- The upper end of a robot's lower arm, where the elbow reducer is bolted on.
- Datum: elbow axis, on the reducer's side. x points along the arm, away from the shoulder.
- Reducer: a 230 mm face with a 100 mm nose and a 12 mm dowel. Fifteen M12 screws lie at radius 101 and six at 74, and also hold a flange on the other side.
- Arm: a 20 mm end wall, 262 mm wide, ends at x = -150.
- Elbow torque: 3,700 N m rated, 9,300 peak.
- At full opening, a 40 mm buffer pushes at radius 182, at 255° from x, with up to 51 kN.
- Also needed: a lifting point for the 230 kg arm hanging upright, a 20 mm setting pin at (-91, 174), and a grease way to the reducer at radius 78.
- 120 a year.

One plate can do all this if it is thick enough to be seat, stop and lifting point. I choose 60 mm S355, cut to outline, welded to the end wall, and milled on the reducer's side after stress relief.

The outline is a disc of 155 mm radius that runs on into a neck and meets the wall over its whole 262 mm. There the peak torque gives 9.3 million / (60 x 262² / 6) = 14 MPa.

An ear on the neck ends in a radial face at 255°, so the buffer lands squarely on it. A smaller lug carries the setting hole.

The reducer's seat is 231 mm across and 1 mm deep, round a 100 mm bore. The screws pass in plain holes; at about 70 kN each their friction holds some 20 kN m.

The top edge has an M16 thread for an eye bolt. That edge is round, so the bolt's 35 mm collar would stand about 1 mm clear of it at both sides, and a slanting pull would bend its shank. The hole therefore has a flat spot face, 40 mm across and 1.5 mm deep, on which the whole collar seats. Its thread reaches 30 mm in from the round edge, which leaves 28.5 mm below the face. An 8.5 mm hole carries the grease.

The model, in CadQuery:

```python
"""Head."""

import math
import cadquery as cq

ARM_LENGTH = 1200
FACED = 1  # the faces that reducers are bolted to are milled this deep after welding and stress relief
ELBOW_GEAR = dict(ratio=162, flange=295, pilot=246, carrier=230, seat=55, rim=26, length=125, circle=272, screws=24, screw=12, nose=100, rear=180)
ELBOW_PORT = (78, 172)
ZERO_LUG = 22
HEAD_T = 60
ARM_FRONT = 128
ARM_NECK = 1050
HEAD_R = 155
HEAD_TOOLING = [(-128, 90), (-128, -90), (122, -56)]
HEAD_LUG = (-91, 174)
HEAD_EAR = [(-40, -145), (-53, -196), (-85, -200), (-135, -178), (-150, -134)]
PITCH = {3: 0.5, 4: 0.7, 5: 0.8, 6: 1, 8: 1.25, 10: 1.5, 12: 1.75, 16: 2, 20: 2.5}
CORE = {3: 2.5, 4: 3.3, 5: 4.2, 6: 5, 8: 6.8, 10: 8.5, 12: 10.2, 16: 14, 20: 17.5}
CLEAR = {3: 3.4, 4: 4.5, 5: 5.5, 6: 6.6, 8: 9, 10: 11, 12: 13.5, 16: 17.5, 20: 22}
TOOLING = 7  # holes by which a plate is screwed to the gantry's table, or a weldment to its fixture


def polar(r, angle):
    return r * math.cos(math.radians(angle)), r * math.sin(math.radians(angle))


def groups(start, *rows):
    """The three groups of screws in a cycloidal reducer's carrier; a row is (radius, count, degrees between)."""
    return [polar(r, start + 120 * g + step * (k - (count - 1) / 2)) for g in range(3) for r, count, step in rows for k in range(count)]


def faced_seat(flange, pilot, depth, lead=1):
    """A milled face for a reducer's flange, with the bore for its pilot and the bore's lead-in chamfer."""
    return (
        cq.Workplane("XZ")
        .polyline([
            (0, 0),
            ((flange + 1) / 2, 0),
            ((flange + 1) / 2, FACED),
            (pilot / 2 + lead, FACED),
            (pilot / 2, FACED + lead),
            (pilot / 2, depth),
            (0, depth),
        ])
        .close()
        .revolve(360, (0, 0), (0, 1))
    )


HEAD_SCREWS, HEAD_PIN = groups(20, (101, 5, 14), (74, 2, 20)), [polar(90, 80)]

neck = ARM_NECK - ARM_LENGTH
ear = (
    cq.Workplane("XY")
    .polyline([(neck, ARM_FRONT), (-20, HEAD_R - 2), (0, 0), *HEAD_EAR])
    .close()
    .extrude(HEAD_T)
)
lug = (
    cq.Workplane("XY")
    .pushPoints([(HEAD_LUG[0] * 0.85, HEAD_LUG[1] * 0.85)])
    .slot2D(0.3 * math.hypot(*HEAD_LUG) + 2 * ZERO_LUG, 2 * ZERO_LUG, math.degrees(math.atan2(HEAD_LUG[1], HEAD_LUG[0])))
    .extrude(HEAD_T)
)
beyond_neck = cq.Workplane("XY").center(neck - 50, 0).rect(100, 600).extrude(HEAD_T)

head = (
    cq.Workplane("XY")
    .circle(HEAD_R)
    .extrude(HEAD_T)
    .union(ear)
    .union(lug)
    .cut(beyond_neck)
    .cut(faced_seat(ELBOW_GEAR["carrier"], ELBOW_GEAR["nose"], HEAD_T))
    .pushPoints(HEAD_SCREWS).circle(CLEAR[12] / 2).cutBlind(HEAD_T)
    .pushPoints(HEAD_PIN).circle(12 / 2).cutBlind(HEAD_T)
    .pushPoints([HEAD_LUG]).circle(20 / 2).cutBlind(HEAD_T)
    .pushPoints(HEAD_TOOLING).circle(TOOLING / 2).cutBlind(HEAD_T)
    .pushPoints([polar(*ELBOW_PORT)]).circle(CORE[10] / 2).cutBlind(HEAD_T)
)

# for the eye bolt by which the lower arm hangs upright
eye_bolt = (
    cq.Workplane("YZ", origin=(HEAD_R - 1.5, 0, HEAD_T / 2))
    .circle(40 / 2).extrude(2.5)  # a flat spot face, as the bolt's collar can't seat on the round edge
    .moveTo(0, 0).circle(16 / 2).extrude(-28.5)
    .moveTo(0, 0).circle(CORE[16] / 2).extrude(-28.5 - 3 * PITCH[16])  # drilled three pitches deeper
)

result = head.cut(eye_bolt)
```
